- Job: the driven drum of a centrifugal clutch in a model helicopter. It passes 1.6 N m at 12,000 rpm from the engine to a pinion above.
- Datum: the clutch's lower face on the crank axis, z up, mm.
- Clutch: 50 diameter, z 0 to 8. A friction liner, 52.94 outside and 11 long, is glued into the drum around it.
- Pilot bearing on the clutch's spigot: 12 x 18 x 4, flange 19.5 x 0.8, upper side of the flange at z 10. It centres the drum.
- Pinion: M8 male thread from z 14 to 23, shoulder at z 25.
- Room: fan cover below z −4; side plates 30 either side of the axis; above z 21 a gear comes within 10.2 of the axis.
- Heat from the slipping clutch, dust, oil.
- 150 a year.

The liner bore, the bearing seat and the thread must run true to each other at 12,000 rpm. All three can be reached from the open end, so I turn them in one chucking from 6061-T6 bar, which also leads the clutch's heat away well. The hub's upper face, which squares the pinion, can't be reached from there. I face it afterwards, with the drum on a mandrel that fits the liner bore.

The drum is 56 mm outside and 53 inside. That leaves 2 mm to the side plates and a 1.5 mm wall. Spin loads the wall little: 2,700 × (1,257 × 0.027)² is about 3 MPa.

The web is 5.5 mm thick and ends at z 15.5, so the gear passes 5.5 mm above it. Only a 16 mm hub goes on up to the pinion's shoulder at z 25, with 2.2 mm beside it to the gear. The hub gives the M8 thread its full 9 mm of engagement.

The bearing seat is 17.99 mm, a light press, and 3.5 mm deep for the 3.2 mm of bearing behind the flange. The press doesn't outlast the clutch's heat: the aluminium seat outgrows the steel ring by 18 × 11.6 × 10⁻⁶ = 0.0002 mm per °C, so the 0.01 mm is gone once both are about 50 °C warmer, and the bearing can slide down toward the clutch. It must also be bonded in, with retaining compound rated for 150 °C. Six 9 mm holes pierce the web.

CAD program (build123d, mm):

```python
"""Clutch bell. The brief's z 0 lies at z = 175 here."""

import math
from build123d import *

BEARING_FIT = 0.01
LEAD = 0.3
BEARINGS = {
    "6901": (12, 24, 6), "6800": (10, 19, 5), "688": (8, 16, 5), "6706": (30, 37, 4), "MR105": (5, 10, 3),
    "MF63": (3, 6, 2.5, 7.2, 0.6), "MF84": (4, 8, 3, 9.2, 0.6), "MF106": (6, 10, 3, 11.2, 0.6), "F688": (8, 16, 5, 18, 1.1), "F6701": (12, 18, 4, 19.5, 0.8),
}
LINER_D = 53
BELL_D = 56
BELL_Z = 174
BELL_TOP = 200
Z = Vector(0, 0, 1)


def polar(radius, angle):
    return radius * math.cos(math.radians(angle)), radius * math.sin(math.radians(angle))


def closed(runs):
    """A face from corners given as (point), (start, end) or (start, middle, end), joined by lines."""
    edges = []
    for run, following in zip(runs, runs[1:] + runs[:1]):
        if len(run) > 1:
            edges.append(Edge.make_three_point_arc(*run) if len(run) == 3 else Edge.make_line(*run))
        if (following[0] - run[-1]).length > 1e-6:
            edges.append(Edge.make_line(run[-1], following[0]))
    face = Face(Wire(edges))
    return face if face.normal_at().Z > 0 else -face


def outline(corners):
    """A polygon of corners (x, y), (x, y, fillet) or (x, y, -chamfer)."""
    points, runs = [Vector(c[0], c[1]) for c in corners], []
    for k, corner in enumerate(corners):
        size, here = corner[2] if len(corner) > 2 else 0, points[k]
        back, on = (points[k - 1] - here).normalized(), (points[(k + 1) % len(points)] - here).normalized()
        half = math.acos(max(-1, min(1, back.dot(on)))) / 2
        if size > 0:
            leg = size / math.tan(half)
            runs.append((here + back * leg, here + (back + on).normalized() * (size / math.sin(half) - size), here + on * leg))
        else:
            runs.append((here - back * size, here - on * size) if size else (here,))
    return closed(runs)


def turned(corners, at=(0, 0, 0), along=Z, mode=Mode.ADD):
    """Revolves corners (radius, height) about an axis."""
    revolve(Plane(at, z_dir=along).location * (Plane.XZ * outline(corners)), Axis(at, along), mode=mode)


def holes(places, along, d, depth):
    """Holes that start at the places and run along a direction."""
    with Locations(*[Plane(at, z_dir=along) for at in places]):
        Cylinder(d / 2, depth, align=(Align.CENTER, Align.CENTER, Align.MIN), mode=Mode.SUBTRACT)


BELL_WEB = (185, 190.5)
BELL_SEAT = 188.5

(low, high), pilot = BELL_WEB, (BEARINGS["F6701"][1] - BEARING_FIT) / 2
with BuildPart() as part:
    turned([(LINER_D / 2, BELL_Z, -LEAD), (BELL_D / 2, BELL_Z), (BELL_D / 2, high, -1), (8, high, 1), (8, BELL_TOP, -LEAD), (4, BELL_TOP), (4, BELL_SEAT), (pilot, BELL_SEAT), (pilot, low, -0.2), (LINER_D / 2, low)])
    holes([(*polar(17, 60 * k), low) for k in range(6)], Z, 9, high - low)

result = part.part
```
